Where a suitcase's telescopic pole leaves the shell, its fixed outer tube needs steadying and the hole round it needs covering. Take z = 0 as the seat plane, 0.3 mm above the shell's ledge, on the pole's axis.

- Tube: 27.5 × 19.5 mm, corners 2.5 mm, top at z = -4.3.
- Hole in the ledge: 32.9 × 24.9 mm at its middle, with a slot 3.4 mm wide on each side that makes it 62.6 mm long in all.
- The ledge ends 24.5 mm behind the axis, and its last 10 mm is rounded.
- Two shell bosses for 3.5 mm screws, driven from the front, at x = ±24.5, z = -15.3. Their faces lie 1.3 mm behind the axis.
- A 5 mm lock pin stands out of the tube to x = 14.2 at z = -16.1. It is already there when this part comes down from above.
- The stowed grip's socket, 24 × 17.6 mm, comes down to z = 0.2.
- Towing pushes the tube sideways with about 80 N.
- 30,000 a year, in plain view.

The part has two jobs, so it is a cover plate with a collar below it. The oval plate, 102 × 31 mm and 2.7 mm thick, hides the hole and has a 2 mm rounded edge.

The collar reaches 23 mm down and holds the tube closest at its lower end. Its bore is 27.7 × 19.7 mm at the bottom and opens slightly upward, so the core draws out. The stowed grip's socket dips into its mouth with room to spare. Flat ears on both sides lie against the shell's bosses and take the screws, so no screw shows outside.

The lock pin stands about 0.3 mm beyond the bore, so the collar has a pocket for it on that side. The pocket is open at the bottom, which lets the bracket drop over the pin. ABS moulds this in one piece, with a slide for the ears' holes.

The part in CadQuery (millimetres):

```python
"""Top bracket."""

import cadquery as cq

SIDES = (1, -1)
LEDGE_Z = 415
CLEAR = 3.9
TUBE_R = 2.5
MIDDLE = (23.5, 15.5, 1)
OUTER = (27.5, 19.5, 1)
OUTER_TOP = 411
SLEEVE = 44
OUTER_SLIT = (6.4, 37)
PLUG, LOCK_BODY = 22, 24  # a lock housing above and below its tube's foot
OVERRUN = 0.8  # a locked tube stands so far short of its sleeve: the pin takes the pull
MIDDLE_FOOT = OUTER_TOP - SLEEVE - OVERRUN
INNER_FOOT = MIDDLE_FOOT + PLUG + LOCK_BODY
PIN_Z = -13
NOSE_D = 5
PIN_SHOULDER = MIDDLE[0] / 2 - MIDDLE[2] - 0.05  # meets the middle tube's wall from inside
NOSE = 3.5
BEZEL, BEZEL_T, BEZEL_Z = (102, 31), 2.7, LEDGE_Z + 0.3
COLLAR, COLLAR_H, FIN = (OUTER[0] + 5, OUTER[1] + 5), 23, (62, 2.6)
BRACKET_X, TOP_SCREW_Z = 24.5, 400


def rounded_rect(width, height, radius):
    return cq.Sketch().rect(width, height).vertices().fillet(radius)


def bezel_bore():
    return (
        cq.Workplane("XY", origin=(0, 0, -COLLAR_H))
        .placeSketch(rounded_rect(OUTER[0] + 0.2, OUTER[1] + 0.2, TUBE_R))
        .extrude(COLLAR_H + BEZEL_T, taper=-0.6)
    )


bracket = (
    cq.Workplane("XY")
    .ellipse(BEZEL[0] / 2, BEZEL[1] / 2)
    .extrude(BEZEL_T)
    .edges(">Z")
    .fillet(2)
)

# the collar round the outer tube and the ears that are screwed
collar = cq.Workplane("XY").placeSketch(rounded_rect(*COLLAR, 5)).extrude(-COLLAR_H, taper=0.55)
ears = cq.Workplane("XY").rect(FIN[0], FIN[1] + 0.3).extrude(-COLLAR_H, taper=0.55)

# room for the upper lock pin's nose
nose_room = (
    cq.Workplane("XY", origin=(0, 0, -COLLAR_H))
    .center(PIN_SHOULDER + NOSE - 1, 0)
    .rect(4, OUTER_SLIT[0])
    .extrude(INNER_FOOT + PIN_Z + NOSE_D - BEZEL_Z + COLLAR_H, taper=0.6)
)

screw_holes = (
    cq.Workplane("XZ")
    .pushPoints([(s * BRACKET_X, TOP_SCREW_Z - BEZEL_Z) for s in SIDES])
    .circle(CLEAR / 2)
    .extrude(3, both=True)
)

result = (
    bracket.union(collar.union(ears))
    .cut(nose_room)
    .cut(bezel_bore())
    .cut(screw_holes)
)
```
